Users must get at the main brush of a robot vacuum without tools. Design the frame that closes its housing from below; 200,000 a year.

Datum: x from the robot's middle, y forward from the brush's axis, heights from the floor. The brush's core is 156 long, centred at x 0, with its axis 20 high; its blades and bristles are 40 mm across and 150 long. The housing's underside is at 4.5, from x −95 to 82 and y −23.5 to 23.5. Four ledges stick out of its walls at x ±52, 8 wide: their tops are 20 high, their outer faces at y ±24.5. Round the housing there is room to y ±29; ahead of that, up to y 34, only below 10 high.

The brush's loose bearing cap ends at x −86.5 and must not move further left. A soft scraper lip, 156 × 5 mm, hangs below the frame, centred at y −17.5. The housing floats, about 3 N, and must ride up onto rug edges 5 mm high.

I read this as a snap-on plate that slides over the floor. ABS is springy enough and moulds flat. The plate is 2 mm thick and runs 2.5 above the floor.

Its mouth is 156 × 27 mm. At the plate's top face the brush is 12.6 mm wide on each side of its axis, so the mouth's rear edge, 13 behind the axis, just clears it.

Four catches rise to the ledges. Each is 1.6 mm thick at the root, about 16 long, and overlaps its ledge by 0.65. The strain on snapping is 1.5 × 1.6 × 0.65 / 16² = 0.6%, low enough for daily use. Barbs ramped both ways let it pull off. Windows in the plate let the mould form the barbs without side cores.

Two 45-degree skids in front reach from 2.5 to 8 mm up, for rugs. Two short ribs stop the bearing cap with 0.2 of play. Nine holes that widen upward hold the scraper, which is moulded through them.

The part in FreeCAD (millimetres):

```python
"""Roller guard. Here y = 0 lies 12 behind the brush's axis, which is at ROLLER_Y; x and z are the brief's."""

import math

import FreeCAD as App
import Part
from FreeCAD import Vector

WALL = 2
DRAFT = 1  # degrees: on walls to 20 deep
SHUT_OFF = 3.5  # degrees: on edges along which the mould's halves shut on each other
SKID_X = 24
ROLLER_Y = 12
ROLLER_Z = 20
CORE_X = 78
CHAMBER_R, HEAD_LEFT, HEAD_RIGHT, HEAD_Z = 21.5, -95, 82, 4.5
CATCH_X = 52
CATCH_W = 8
GUARD_RAMP = (38.5, HEAD_Z - WALL), (44, 8)
CAP_X0 = -86.5
MOUTH_Y0, MOUTH_Y1, SCRAPER_Y, SCRAPER_RIVETS = -1, 26, -5.5, range(-72, 73, 18)
SIDES = (1, -1)


def outline(points):
    """A closed outline."""
    return Part.makePolygon([*points, points[0]])


def rect(x0, x1, y0, y1, z):
    return outline([Vector(x0, y0, z), Vector(x1, y0, z), Vector(x1, y1, z), Vector(x0, y1, z)])


def plate(x0, x1, y0, y1, r=0):
    """A rectangle as thick as the guard. r rounds every corner."""
    y0, y1 = sorted((y0, y1))
    box = Part.makeBox(x1 - x0, y1 - y0, WALL, Vector(x0, y0, HEAD_Z - WALL))
    return box.makeFillet(r, [e for e in box.Edges if e.BoundBox.ZLength > WALL / 2]) if r else box


def tapered(x0, x1, y0, y1, z0, z1, draft):
    """A block with its walls leaning in toward z1."""
    lean = (z1 - z0) * math.tan(math.radians(draft))
    return Part.makeLoft([rect(x0, x1, y0, y1, z0), rect(x0 + lean, x1 - lean, y0 + lean, y1 - lean, z1)], True, True)


def rib(profile, x, width, root, edge):
    """A rib with this side view in (y, z), thickest at the level of its root."""
    side_view = Part.Face(outline([Vector(x - width, y, z) for y, z in profile])).extrude(Vector(2 * width, 0, 0))
    return side_view.common(tapered(x - width / 2, x + width / 2, -200, 200, root, edge, SHUT_OFF))


def skids(profile, root, edge):
    """A pair of ribs with this side view, thickest at the level of their root."""
    return [rib(profile, side * SKID_X, WALL, root, edge) for side in SIDES]


CATCH_Y = CHAMBER_R + WALL + 1.25  # from the roller to the inside of a catch
CATCH_ROOT, CATCH_WINDOW, CATCH_BARB, BARB_Z = CATCH_W + 1, 3, 0.9, ROLLER_Z + 0.5


def catch_y(way, out):
    return ROLLER_Y + way * (CATCH_Y + out)


def catch_blade(side, profile):
    """This side view, as wide as a catch; it narrows toward the barb."""
    return rib(profile, side * CATCH_X, CATCH_ROOT, HEAD_Z, ROLLER_Z + 3)


def catch_windows():
    return [plate(side * CATCH_X - CATCH_ROOT / 2, side * CATCH_X + CATCH_ROOT / 2, catch_y(way, -CATCH_WINDOW), catch_y(way, 0)) for side in SIDES for way in SIDES]


def scraper_rivets():
    """They widen upward through the guard."""
    r = 2.5 / 2
    return [Part.makeCone(r, r + WALL * math.tan(math.radians(25)), WALL, Vector(x, SCRAPER_Y, HEAD_Z - WALL)) for x in SCRAPER_RIVETS]


outer, z0 = CHAMBER_R + WALL, HEAD_Z - WALL
guard = plate(HEAD_LEFT, HEAD_RIGHT, ROLLER_Y - outer, ROLLER_Y + outer, 2)
guard = guard.makeChamfer(1, [e for e in guard.Edges if e.BoundBox.ZMax < z0 + 0.01])

pads = []
for side in SIDES:
    for way in SIDES:
        y = lambda out: catch_y(way, out)
        pads.append(plate(side * CATCH_X - CATCH_ROOT / 2 - WALL, side * CATCH_X + CATCH_ROOT / 2 + WALL, y(-CATCH_WINDOW), y(1.6)))
        pads.append(catch_blade(side, [(y(0), HEAD_Z), (y(1.6), HEAD_Z), (y(1.3), ROLLER_Z + 3), (y(0.3), ROLLER_Z + 3), (y(-CATCH_BARB), ROLLER_Z + 1), (y(-CATCH_BARB), BARB_Z), (y(-0.2), ROLLER_Z - 0.03)]))  # ramped both ways
front, ((heel, _), (toe, top)) = ROLLER_Y + outer, GUARD_RAMP
pads += skids([(front - 2, z0), (heel, z0), (toe, top), (front + 0.6, top), (front + 0.6, HEAD_Z), (front - 2, HEAD_Z)], z0, top + 0.5)  # they lift the head over a step
guard = guard.multiFuse(pads).removeSplitter()
guard = guard.cut(Part.makeCompound(catch_windows()))

guard = guard.multiFuse([tapered(HEAD_LEFT + 2.2, CAP_X0 - 0.2, ROLLER_Y + s * 12 - 1, ROLLER_Y + s * 12 + 1, HEAD_Z, HEAD_Z + 6, DRAFT) for s in SIDES])  # they keep the roller in its socket
guard = guard.cut(plate(-CORE_X, CORE_X, MOUTH_Y0, MOUTH_Y1, 2))
guard = guard.cut(Part.makeCompound(scraper_rivets()))

result = guard.removeSplitter()
Part.show(result)
```
